One person must be able to lift away the front panel of an exhausted solvent cabinet, 60 a year; it fills an opening 550 × 576 mm, lies flush, and closes a 6 mm foam seal, seated 22 mm back, to 4 mm. From the opening's middle and the front face, it stands on two 5 mm pins with 2.5 mm collars at ±180 mm, 11 mm back, and tips out 12 degrees; it carries two 19 mm latches at ±215 mm, 257 mm up, a pull with a 108 × 54 mm pocket 223 mm up, a stay hook 230 mm left, and a 450 × 332 × 6 mm glass 97 mm down, its studs ending 17.5 mm back. It admits 119 m³/h of air at over 5 Pa suction, and trips an inductive sensor of 4 mm range, 245 mm left, 201 mm up and 3.5 mm back.

Since the panel is lifted by hand and already carries glass, I keep its sheet to 1.5 mm 304 and get stiffness from four folded edges. It is laser cut with all its openings, then folded to 545 × 571 mm, which leaves 2.5 mm all round.

- **Edges 18 mm deep:** they close the foam from 6 to 4 mm, and just cover the window's studs.
- **Window opening 428 × 310 mm:** the glass overlaps it by 11 mm on every side.
- **Twelve slots of 123 × 8 mm above the window:** together they open 11,600 mm², so 0.033 m³/s enters at 2.8 m/s. With a flow coefficient of 0.6 that costs about 13 Pa, safely over the 5 Pa required.
- **Pin holes of 7 mm in the lower edge:** 1 mm of play round each pin lets the panel tip.
- **Plain sheet in front of the sensor:** its rear face is 2 mm away. The sensor's 4 mm range is for mild steel, and only 0.81 of it is assured; on 304 about 0.7 of that remains, 2.27 mm. The panel still trips it, but with only 0.27 mm to spare, which sheet work can use up, so the gap must be set at fitting with the sensor's nuts.

The latches get 19.3 mm holes.

The model, in build123d:

```python
"""Access panel, about the opening's middle: front face on z = 0, edges toward -z, +y up.

The _AT and PIN_X values count from the cabinet's left side and floor.
"""

from build123d import *

SKIN = 1.5
WELD_GAP = 0.15
PANEL_AT, PANEL_W, PANEL_H = (532, 489), 550, 576
DOOR_GAP = 2.5
DOOR_DEPTH = 18
PANEL_LATCH_AT = [(PANEL_AT[0] + dx, 746) for dx in (-215, 215)]
LATCH_HOLE = 19.3
WINDOW_AT, WINDOW_W, WINDOW_H, WINDOW_R = (PANEL_AT[0], 392), 428, 310, 12
SLOT_AT, SLOT_L, SLOT_W, SLOT_PITCH = (PANEL_AT[0], 623), 123, 8, (142, 21.5)
PULL_AT = (PANEL_AT[0], 712)
POCKET_W = 106
POCKET_H = 52
PIN_X, PIN_Y = [PANEL_AT[0] + dx for dx in (-180, 180)], 11
UP = (Align.CENTER, Align.CENTER, Align.MIN)
CUT = Mode.SUBTRACT
X, Y, Z = Vector(1, 0, 0), Vector(0, 1, 0), Vector(0, 0, 1)


def outline(*corners):
    """A closed sketch through (x, y) or (x, y, radius); a negative radius is a chamfer."""
    with BuildSketch() as sketch:
        Polygon(*[corner[:2] for corner in corners], align=None)
        for x, y, radius in [corner for corner in corners if len(corner) == 3]:
            vertex = sketch.vertices().sort_by_distance((x, y, 0))[0]
            fillet(vertex, radius) if radius > 0 else chamfer(vertex, -radius)
    return sketch.sketch


def folded(line, t):
    """The section of a sheet that lies left of the line, bent with an inside radius of t."""
    points = [Vector(*p) for p in line]
    lefts = [Z.cross(b - a).normalized() for a, b in zip(points, points[1:])]
    near, far = [], []
    for point, before, after in zip(points, [lefts[0], *lefts], [*lefts, lefts[-1]]):
        across = point + (before + after) * (t / (1 + before.dot(after)))
        turn = round(before.cross(after).Z, 6)
        near.append((point.X, point.Y, 2 * t if turn > 0 else t)[:3 if turn else 2])
        far.append((across.X, across.Y, t if turn > 0 else 2 * t)[:3 if turn else 2])
    return outline(*near, *far[::-1])


def prism(plane, sketch, start, end, mode=Mode.ADD):
    extrude(plane.offset(start) * sketch, amount=end - start, dir=plane.z_dir, mode=mode)


def boss(d, at, way, length, mode=Mode.ADD):
    with Locations(Plane(at, z_dir=way)):
        Cylinder(d / 2, length, align=UP, mode=mode)


def bore(d, at, way, depth):
    boss(d, at, way, depth, CUT)


def pad(w, h, z0, z1, r=0, at=((0, 0),), mode=Mode.ADD):
    with BuildSketch(Plane.XY.offset(z0)) as sketch, Locations(*at):
        RectangleRounded(w, h, r) if r else Rectangle(w, h)
    extrude(sketch.sketch, amount=z1 - z0, mode=mode)


def shifted(places, by):
    return [(x + by[0], y + by[1]) for x, y in places]


def on(at, z=Z, x=None):
    """A place: origin, the way of the piece's z, and of its x."""
    return Location(Plane(at, x_dir=(Y if abs(z.X) > 0.9 else X) if x is None else x, z_dir=z))


def tray(w, d, h, t):
    """A sheet with four edges folded up; the corners are left open for the weld."""
    with BuildPart() as part:
        for plane, across, along in ((Plane.XZ, w / 2, d / 2), (Plane.YZ, d / 2, w / 2)):
            prism(plane, folded([(-across, h), (-across, 0), (across, 0), (across, h)], t), 2 * t - along, along - 2 * t)
        pad(t, d - 2 * (t + WELD_GAP), 2 * t, h, at=[(side * (w - t) / 2, 0) for side in (-1, 1)])
        pad(w - 2 * (t + WELD_GAP), t, 2 * t, h, at=[(0, side * (d - t) / 2) for side in (-1, 1)])
    return part.part


def from_middle(places, middle):
    return shifted(places, (-middle[0], -middle[1]))


def door_pan(w, h):
    with Locations(on((0, 0, 0), -Z)):
        add(tray(w - 2 * DOOR_GAP, h - 2 * DOOR_GAP, DOOR_DEPTH, SKIN))


window, slots, pull = from_middle([WINDOW_AT, SLOT_AT, PULL_AT], PANEL_AT)
with BuildPart() as part:
    door_pan(PANEL_W, PANEL_H)
    with BuildSketch():
        with Locations(window):
            RectangleRounded(WINDOW_W, WINDOW_H, WINDOW_R)
        with Locations(slots), GridLocations(*SLOT_PITCH, 3, 4):
            SlotOverall(SLOT_L, SLOT_W)
        with Locations(pull):
            RectangleRounded(POCKET_W + 2.3, POCKET_H + 2.3, 11)
        with Locations(*from_middle(PANEL_LATCH_AT, PANEL_AT)):
            Circle(LATCH_HOLE / 2)
    extrude(amount=-SKIN, mode=CUT)
    for x in PIN_X:
        bore(7, (x - PANEL_AT[0], DOOR_GAP - PANEL_H / 2, -PIN_Y), Y, SKIN)

result = part.part
```
